This cover closes a micro servo's gear room, mounts the servo and stops its output. Our moulds have no slides. Datum: centre of its lower face, z up.

- Case below: 23.8 × 12 mm, R1. Its lips, 0.4 high, stand inside a round-ended outline 22 × 10.2; the +x end's lip has its tips at x 3.7.
- Panel under the ends: two 2 mm screws, 28.5 apart.
- Case screws: 1.2, thread-forming, at (±10.4, ±4.5), reaching z 3.25.
- Output, x -5.9: wheel 9.58 across to z 5.7; ball bearing 5 × 8 × 2 from z 7.6, 150 N sideways; spline 4.9 across, rising to z 13.8, with 3.3 left free for the horn.
- Stop head on the output: 1.75 square, z 5.7 to 7.45, reaching 4.94 from the axis. Stop it 95° either side of -x, against 133 N.
- Gear pin: 1.2, x 0.08, top at z 8.4, 90 N. Its gear is 9.5 across to z 1.95, then 3.88 to z 5.75.

We need 20,000 a year.

Everything here can face down or up, so one straight-pull mould makes it. PA6-GF30 is stiff enough for the bearing and takes formed threads.

The gear room has 0.85 mm side walls. Over the output it rises into a round tower, with a lobe beside it for the pin's gear. The pin ends in a snug socket in its own boss.

Moulding scatters too much for a plain bearing seat. The seat is 8.06 mm, with twelve crush ribs whose tips lie on 7.9 mm; they centre the outer ring and take up the scatter. A relief above keeps the inner ring free.

The stops are the flat ends of a track round the tower. Each touches the head over 1.0 × 1.6 mm, so 133 N gives 83 MPa.

Two ribs in the room bear against the tips of the case's end lip. The tabs are 1.8 mm thick, and their holes are open to the ends. The holes are 2.4 mm, the normal clearance for 2 mm screws: at 2.0 mm there would be none for the screw, the pitch or the moulding's scatter. The slots are 1.5 mm, narrower than the screws, so the screws can't slip out through them. The tower ends at 10.3 mm, which leaves 3.5 mm of spline.

The model, in build123d:

```python
"""Top cover."""

import math
from collections import namedtuple
from build123d import *

length, width, height = 23.8, 12.0, 28.6
corner_r = 1.0
bottom_h = 5.1
case_h = 13.2
seam = bottom_h + case_h
wall = 0.85
room_r = width / 2 - wall
draft = 0.5
inside_round = 0.3
cover_h = height - seam
tab_span, tab_t, tab_round, tab_blend = 32.8, 1.8, 0.15, 0.25
mount_pitch, mount_d, mount_slot = 28.5, 2.4, 1.5  # clearance for two 2 mm mounting screws
ledge_h, edge_round = 5.8, 0.2
plateau_l, plateau_w, plateau_x, plateau_r = 22.6, 10.8, -0.1, 0.8
plateau_round, plateau_rise, plateau_slope = 0.1, 0.35, 1.0  # it falls toward +x
panel_l, panel_w, panel_x, panel_depth = 6.0, 9.0, 7.3, 0.15
mark_d, mark_depth, pip_d = 1.4, 0.15, 0.6
tower_r, lobe_r, lobe_x, blend_r = 5.93, 3.6, 0.35, 2.5
step_h, step_in, step_draft, relief_draft = 9.2, 0.55, 2, 5
shaft_hole_d, shaft_hole_edge = 5.3, 0.1
backlash = 0.015  # off each gear's tooth
motor_backlash = 0.045  # off the lower wheel's instead: the motor is bonded wherever it lies in its nose's play
Gear = namedtuple("Gear", "module teeth shift tip_d face pressure_angle backlash", defaults=[20, backlash])
lower_wheel = Gear(0.3, 32, -0.6, 9.84, 0.6, backlash=motor_backlash)
centre_wheel = lower_wheel._replace(face=0.8, backlash=backlash)
top_wheel = Gear(0.3, 30, -0.16, 9.5, 1.55)
top_pinion = Gear(0.4, 7, 0.55, 3.88, 3.8, 25)
output_wheel = Gear(0.4, 23, -0.55, 9.58, 3.5, 25)
centres_in = 0.02  # the shafts stand this much closer, since the load pushes each gear out in its play
wheel_gap = 0.2
end_play = 0.1
output_x = (width - length) / 2
pin_x = output_x + output_wheel.module * (output_wheel.teeth + top_pinion.teeth) / 2 - centres_in
travel = 95  # to each stop; the pulses command 90 each way
deck_z = -1.5
well_t = 1.1
well_z = deck_z - well_t
bottom_wheel_z = deck_z + end_play
centre_wheel_z = bottom_wheel_z + lower_wheel.face + wheel_gap
top_wheel_z = centre_wheel_z + centre_wheel.face + wheel_gap
output_z = top_wheel_z + top_wheel.face + 0.25
hub_h = 1.9
bearing_z = output_z + output_wheel.face + hub_h
bearing_d = 8.0
bearing_w = 2.0
lead_in = 0.15
stop_w = 1.75
pin_d, pin_l = 1.2, 11.0
pin_z = well_z
gear_room_h, tower_room_r, tower_room_h = 4.9, 5.1, top_wheel_z + top_wheel.face + top_pinion.face + end_play
seat_d, seat_lead = bearing_d + 0.06, 0.3
ribs, rib_r, rib_tip_d = 12, 0.3, bearing_d - 0.1  # crush ribs centre the bearing and take up the moulding's scatter
relief_d, relief_h = 6.6, 0.1
lobe_room_r, lobe_room_h, pin_boss_d = 2.7, 8.4, 2.8
socket_h = pin_z + pin_l + 0.4
register_w, register_y = 0.6, 4.5
screw_inset, screw_hole_d, pilot_d, pilot_depth = 1.5, 1.4, 1.0, 3.9
screw_spans = length - 2 * screw_inset, width - 2 * screw_inset
lip_play = 0.05
end_lip_x = 3.7
ON_BASE = (Align.CENTER, Align.CENTER, Align.MIN)


def level(part, z):
    """The edges that lie at one height."""
    return part.edges().filter_by(lambda e: all(abs((e @ t).Z - z) < 1e-4 for t in (0, 0.5, 1)))


def polar(r, angle):
    return r * math.cos(angle), r * math.sin(angle)


def turned(profile):
    """The half section of a round piece from (diameter, height) corners."""
    with BuildSketch(Plane.XZ, mode=Mode.PRIVATE) as section:
        Polygon(*[(d / 2, z) for d, z in profile], align=None)
    return section.sketch


def keyhole(inset):
    """The plan of the tower and its lobe, blended."""
    with BuildSketch(mode=Mode.PRIVATE) as plan:
        with Locations((output_x, 0)):
            Circle(tower_r - inset)
        with Locations((lobe_x, 0)):
            Circle(lobe_r - inset)
        fillet([v for v in plan.vertices() if abs(v.Y) > 1], blend_r + inset)
    return plan.sketch


def top_cover_skin():
    """The top cover's outside."""
    slope = Plane.XY.offset(ledge_h + plateau_rise).rotated((0, plateau_slope, 0))
    with BuildPart(mode=Mode.PRIVATE) as tabs:
        with BuildSketch():
            RectangleRounded(tab_span, width, corner_r)
        extrude(amount=tab_t, taper=draft)
        fillet(level(tabs, tab_t), tab_round)
        Box(length - 2 * corner_r, width, tab_t, align=ON_BASE, mode=Mode.SUBTRACT)
    with BuildPart(mode=Mode.PRIVATE) as body:
        with BuildSketch():
            RectangleRounded(length, width, corner_r)
        extrude(amount=ledge_h, taper=draft)
        fillet(level(body, ledge_h), edge_round)
    # The blends at the tabs' roots run out round the body's corners
    with BuildPart(mode=Mode.PRIVATE) as blends:
        add(body.part)
        Box(2 * length, 2 * width, tab_t, align=ON_BASE)
        shelf = blends.faces().filter_by(Plane.XY).sort_by(Axis.Z)[1]
        fillet(shelf.inner_wires()[0].edges(), tab_blend)
        with BuildSketch(Plane.XY.offset(tab_t)):
            Rectangle(length + corner_r, width - 2 * edge_round)
        extrude(amount=2 * tab_blend, taper=30, mode=Mode.INTERSECT)
    with BuildPart(mode=Mode.PRIVATE) as skin:
        add([body.part, tabs.part, blends.part])
        # Plateau, with its panel and mould mark
        with BuildSketch(Plane.XY.offset(ledge_h)):
            with Locations((plateau_x, 0)):
                RectangleRounded(plateau_l, plateau_w, plateau_r)
        extrude(amount=2 * plateau_rise, taper=relief_draft)
        split(bisect_by=slope, keep=Keep.BOTTOM)
        fillet(skin.faces().sort_by(Axis.Z)[-1].edges(), plateau_round)
        with BuildSketch(slope.offset(-panel_depth)):
            with Locations((panel_x, 0)):
                RectangleRounded(panel_l, panel_w, plateau_r)
        extrude(amount=2 * panel_depth, taper=-relief_draft, mode=Mode.SUBTRACT)
        with Locations(slope.offset(-panel_depth - mark_depth) * Pos(panel_x, 0)):
            Cone(mark_d / 2 - mark_depth, mark_d / 2, mark_depth, align=ON_BASE, mode=Mode.SUBTRACT)
            Cone(pip_d / 2, pip_d / 4, mark_depth, align=ON_BASE)
        # Tower and lobe, in two steps
        foot = ledge_h - 2 * edge_round
        extrude(Pos(Z=foot) * keyhole(0), amount=step_h - foot, taper=draft)
        fillet(level(skin, step_h), edge_round)
        extrude(Pos(Z=step_h) * keyhole(step_in), amount=cover_h - step_h, taper=step_draft)
        fillet(level(skin, cover_h), edge_round)
        # Broken edge of the spline's hole
        with Locations((output_x, 0, cover_h - shaft_hole_edge)):
            Cone(shaft_hole_d / 2, shaft_hole_d / 2 + shaft_hole_edge, shaft_hole_edge, align=ON_BASE, mode=Mode.SUBTRACT)
        # Mounting holes, open to the tabs' ends
        with BuildSketch():
            with PolarLocations(mount_pitch / 2, 2):
                Circle(mount_d / 2)
                Rectangle(tab_span - mount_pitch, mount_slot, align=(Align.MIN, Align.CENTER))
        extrude(amount=tab_t, mode=Mode.SUBTRACT)
    return skin.part


def top_cover_room():
    """The room inside the top cover."""
    with BuildPart(mode=Mode.PRIVATE) as room:
        with BuildSketch():
            SlotOverall(length - 2 * wall, 2 * room_r)
        extrude(amount=gear_room_h, taper=draft)
        fillet(level(room, gear_room_h), inside_round)
        # Two ribs against the tips of the case's end lip
        with BuildSketch():
            with Locations((end_lip_x - lip_play - register_w / 2, 0)), GridLocations(0, width, 1, 2):
                RectangleRounded(register_w, width - 2 * register_y, lead_in)
        extrude(amount=gear_room_h, taper=-draft, mode=Mode.SUBTRACT)
        with BuildSketch():
            with Locations((output_x, 0)):
                Circle(tower_room_r)
            with Locations((lobe_x, 0)):
                Circle(lobe_room_r)
        extrude(amount=tower_room_h)
        # Track of the stop pin; its two flat ends are the stops
        with BuildSketch(Plane.XY.offset(tower_room_h)):
            with Locations((output_x, 0)):
                Circle(tower_room_r)
                half = math.radians(180 - travel)
                apex = stop_w / 2 / math.sin(half)
                x, y = polar(width, half)
                Polygon((apex, 0), (apex + x, -y), (width, -y), (width, y), (apex + x, y), align=None, mode=Mode.SUBTRACT)
        extrude(amount=bearing_z - tower_room_h)
        # Coring round the gear pin's boss
        with BuildSketch(Plane.XY.offset(tower_room_h)):
            with Locations((lobe_x, 0)):
                Circle(lobe_room_r)
            with Locations((pin_x, 0)):
                Circle(pin_boss_d / 2, mode=Mode.SUBTRACT)
                Rectangle(width, width, align=(Align.MAX, Align.CENTER), mode=Mode.SUBTRACT)
        extrude(amount=lobe_room_h - tower_room_h)
        # Bearing seat, relief for the inner ring and the spline's hole
        seat_top = bearing_z + bearing_w
        revolve(Pos(output_x, 0) * turned([
            (0, tower_room_h), (seat_d, tower_room_h), (seat_d, seat_top),
            (relief_d, seat_top), (relief_d, seat_top + relief_h), (shaft_hole_d, seat_top + relief_h), (shaft_hole_d, cover_h - shaft_hole_edge),
            (0, cover_h - shaft_hole_edge)]),
            Axis((output_x, 0, 0), (0, 0, 1)))
        with Locations((output_x, 0, bearing_z)), PolarLocations(rib_tip_d / 2 + rib_r, ribs):
            Cone(rib_r / 2, rib_r, seat_lead, align=ON_BASE, mode=Mode.SUBTRACT)
            with Locations((0, 0, seat_lead)):
                Cylinder(rib_r, bearing_w - seat_lead, align=ON_BASE, mode=Mode.SUBTRACT)
        # Snug socket of the gear pin, and pilots of the case screws
        with Locations((pin_x, 0, tower_room_h)):
            Cylinder(pin_d / 2, socket_h - tower_room_h, align=ON_BASE)
            Cone(pin_d / 2 + lead_in, pin_d / 2, 2 * lead_in, align=ON_BASE)
        with GridLocations(*screw_spans, 2, 2):
            Cylinder(pilot_d / 2, pilot_depth, align=ON_BASE)
            Cone(screw_hole_d / 2, pilot_d / 2, 2 * lead_in, align=ON_BASE)
    return room.part


with BuildPart() as cover:
    add(top_cover_skin())
    add(top_cover_room(), mode=Mode.SUBTRACT)

result = cover.part
```
